Three motors behind a robot's elbow drive three concentric shafts. This gear turns the innermost shaft, which rotates the tool.

- Shaft: 15 mm, with a 5 × 5 × 12 key sunk 3 mm.
- Along the shaft it fills the 14 mm between a retaining ring and a 28 mm shim. The shim backs a needle thrust bearing over its whole track.
- The motor's pinion has module 2 and straight teeth 16 mm wide, at 74 mm centres. The ratio is 1:1.
- Up to 11 N m and 4400 rpm, reversing constantly, in grease.
- Another motor's pinion passes 44 mm from this shaft's axis when it is fitted. The gear must leave it room.
- No play on the shaft: lost motion here shows at the tool.
- 300 a year.

Equal speeds at 74 mm centres with module 2 give 37 teeth. The tips lie on 78 mm, so the passing pinion clears them by 5 mm.

Load is modest: 11 N m at a 37 mm radius is 297 N on a face 14 mm wide. Speed decides the quality. At 4400 rpm the teeth run at π × 0.074 × 73 = 17 m/s and reverse all day, so the flanks must be hard and accurate. I use 16MnCr5: turned, broached, hobbed and case-hardened, then ground in the bore and on the flanks.

The bore is 0.02 mm under the shaft. The press fit removes play, and the key secures the drive.

The body is a plain disc, 14 mm thick from bore to rim. Its flat side then supports the 28 mm shim out to its rim. A web recessed only outside those 28 mm would support it too, but would add turning. Lightening holes would add a milling step to a small gear, so there are none.

CAD program (CadQuery, mm):

```python
"""J6 wheel."""

from math import acos, cos, pi, radians, sin, tan
import cadquery as cq


PRESS = 0.02
LEAD_IN = 0.5
KEY_WIDE, KEY_HIGH, KEY_SUNK = 5, 5, 3  # DIN 6885
KEY_GAP = 0.3
BACKLASH = 0.05
J6_WHEEL_WIDE = 14


def tip_d(module, teeth):
    return module * (teeth + 2)


def polar(radius, angle):
    return radius * cos(angle), radius * sin(angle)


def half_tooth(module, teeth, radius):
    """Half the angle that an involute tooth of 20 degrees fills at a radius."""
    pressure = radians(20)
    there = acos(min(1, module * teeth / 2 * cos(pressure) / radius))
    return (pi / 2 - BACKLASH / module) / teeth + tan(pressure) - pressure - tan(there) + there


def toothed(module, teeth):
    """The outline of all the teeth, with a tooth on +x."""
    pitch_r = module * teeth / 2
    root, tip = pitch_r - 1.25 * module, pitch_r + module + 0.2
    foot = pitch_r * cos(radians(20))
    middle = (foot + tip) / 2
    at_foot, at_middle, at_tip = [half_tooth(module, teeth, r) for r in (foot, middle, tip)]
    outline = cq.Workplane("XY", origin=(0, 0, -0.1))
    for k in range(teeth):
        angle = 2 * pi * k / teeth
        start = polar(root, angle - at_foot)
        outline = outline.lineTo(*start) if k else outline.moveTo(*start)
        outline = (
            outline.lineTo(*polar(foot, angle - at_foot))
            .threePointArc(polar(middle, angle - at_middle), polar(tip, angle - at_tip))
            .lineTo(*polar(tip, angle + at_tip))
            .threePointArc(polar(middle, angle + at_middle), polar(foot, angle + at_foot))
            .lineTo(*polar(root, angle + at_foot))
        )
    return outline.close()


def keyway_top(bore):
    return bore / 2 + KEY_HIGH - KEY_SUNK + KEY_GAP


module, teeth = 2, 37
bore = 15

blank = (
    cq.Workplane("XY")
    .circle(tip_d(module, teeth) / 2)
    .circle((bore - PRESS) / 2)
    .extrude(J6_WHEEL_WIDE)
    .edges("%CIRCLE")
    .chamfer(LEAD_IN)
)
keyway = cq.Workplane("XY").box(
    keyway_top(bore), KEY_WIDE, J6_WHEEL_WIDE, centered=(False, True, False)
)
gear = toothed(module, teeth).extrude(J6_WHEEL_WIDE + 0.2)

result = blank.cut(keyway).intersect(gear)
```
